Filled glass bottles are lowered through a steel grid into cases, and they may arrive several millimetres off. Along each long edge of the grid we need something that leads them in. Two per machine, 24 a year.

The grid is 8 mm thick with four windows in a row, each 204 mm along the row and 274 across, at a pitch of 220 mm. Outside the windows' short edges there are at least 35 mm of flat plate. Five ridges, 16 mm wide, run across the grid: one on each web between the windows, and one beside each end window. They stop 0.5 mm short of the windows' short edges. Three bottles of 90 mm stand across a window, so they have only 2 mm to spare on each side.

Fixing is from below by M4 x 16 screws, which also hold thin spring strips under the grid. Their holes in grid and spring strips are 4.5 mm wide. They sit 16 mm outside the windows' edge, 45 mm to each side of every window's middle. Bottles pass 36 mm above the grid on their way in. Nothing may chip or scratch the glass.

Glass sliding on an edge calls for something softer and slippery, so this is acetal. At 24 a year it is sawn from a bevelled strip, and no mould is needed.

One strip serves all four windows: 4 x 220 + 16 = 896 mm, which covers the outer webs too. It is 30 mm wide, within the 35 mm of plate, and its lower edge lies flush with the windows' edge. From there the face leans back 10 mm over a height of 16 mm. A bottle up to about 10 mm off lands on the slope and slides in. The top stays 20 mm below the passing bottles.

Eight M4 threads, 9 mm deep, are tapped from below. The screws reach about 7.6 mm into them. The holes stay blind, so the sloped face has no screw heads or openings where the bottles touch it.

Without cuts, the strip would have no room to grow. When it warms by 30 K, acetal outgrows the steel by (0.00011 - 0.000016) x 375 x 30 = 1.1 mm at the end screws, and their holes leave them only 0.25 mm. So three saw cuts, each 2 mm wide, turn the strip into a spring over each of the three inner webs, where no bottle touches it. The middle cut comes from the front and ends 3 mm short of the back. The other two come from the back and end 13 mm from the windows' edge. Between them stand two leaves, 2 mm thick and free over 14 mm.

Each window's length of strip has two screws 90 mm apart and outgrows the steel by 0.25 mm between them, within the 0.5 mm that the two holes give. Each spring takes up (0.00011 - 0.000016) x 220 x 30 = 0.62 mm, which is 0.31 mm for each leaf. That strains a leaf by 3 x 2 x 0.31 / 14² = 1%, while acetal yields at about 8%. The spring pushes with only some 40 N, and its cuts stay open. The strip remains one piece.

The model, in CadQuery:

```python
"""Funnel side. It lies along z, with its middle at z = 0, and stands on the grid at y = 0; y is up, and x runs outward from the windows' edge."""

import cadquery as cq

CASE = (220, 290)
CASE_WINDOW = (204, 274)
FUNNEL_H, FUNNEL_SLOPE, FUNNEL_W = 16, 10, 30  # wedges round the windows lead the bottles in
FIN_FLANGE = 24
LONG_FIN = (130, 45)
SAW_CUT, LEAF, LEAF_X = 2, 2, (13, 27)  # cuts leave two leaves over each inner web, which give as the acetal outgrows the steel: widths, and the leaves' free ends
PITCH = {3: 0.5, 4: 0.7, 5: 0.8, 6: 1, 8: 1.25, 10: 1.5, 12: 1.75, 16: 2, 24: 3}  # ISO metric coarse
SIDES = (-1, 1)


def tapped(places, d, depth):
    """A blind thread below the current places, with its deeper core hole."""
    thread = places.circle(d / 2).extrude(-depth)
    core = places.circle((d - PITCH[d]) / 2).extrude(-depth - 2.5 * PITCH[d])
    return thread.union(core)


CASE_X = [(k - 1.5) * CASE[0] for k in range(4)]
GRID_WEB, FIN_SCREW_OUT = CASE[0] - CASE_WINDOW[0], FIN_FLANGE - 8
SIDE_SCREW_X = [x + s * LONG_FIN[1] for x in CASE_X for s in SIDES]
FUNNEL_SIDE = [(0, 0), (FUNNEL_W, 0), (FUNNEL_W, FUNNEL_H), (FUNNEL_SLOPE, FUNNEL_H)]
length = 4 * CASE[0] + GRID_WEB
screws = [(FIN_SCREW_OUT, x) for x in SIDE_SCREW_X]
cuts = [(k - 1) * CASE[0] for k in range(3)]  # the middles of the inner webs

wedge = cq.Workplane("XY").polyline(FUNNEL_SIDE).close().extrude(length / 2, both=True)
wedge = wedge.cut(tapped(cq.Workplane("XZ").pushPoints(screws), 4, 9))

front = (  # from the front
    cq.Workplane("XY")
    .pushPoints([(LEAF_X[1] - FUNNEL_W, 0, z) for z in cuts])
    .box(FUNNEL_W, 3 * FUNNEL_H, SAW_CUT, centered=(False, True, True))
)
back = (  # from the back
    cq.Workplane("XY")
    .pushPoints([(LEAF_X[0], 0, z + s * (SAW_CUT + LEAF)) for z in cuts for s in SIDES])
    .box(FUNNEL_W, 3 * FUNNEL_H, SAW_CUT, centered=(False, True, True))
)

result = wedge.cut(front).cut(back)
```
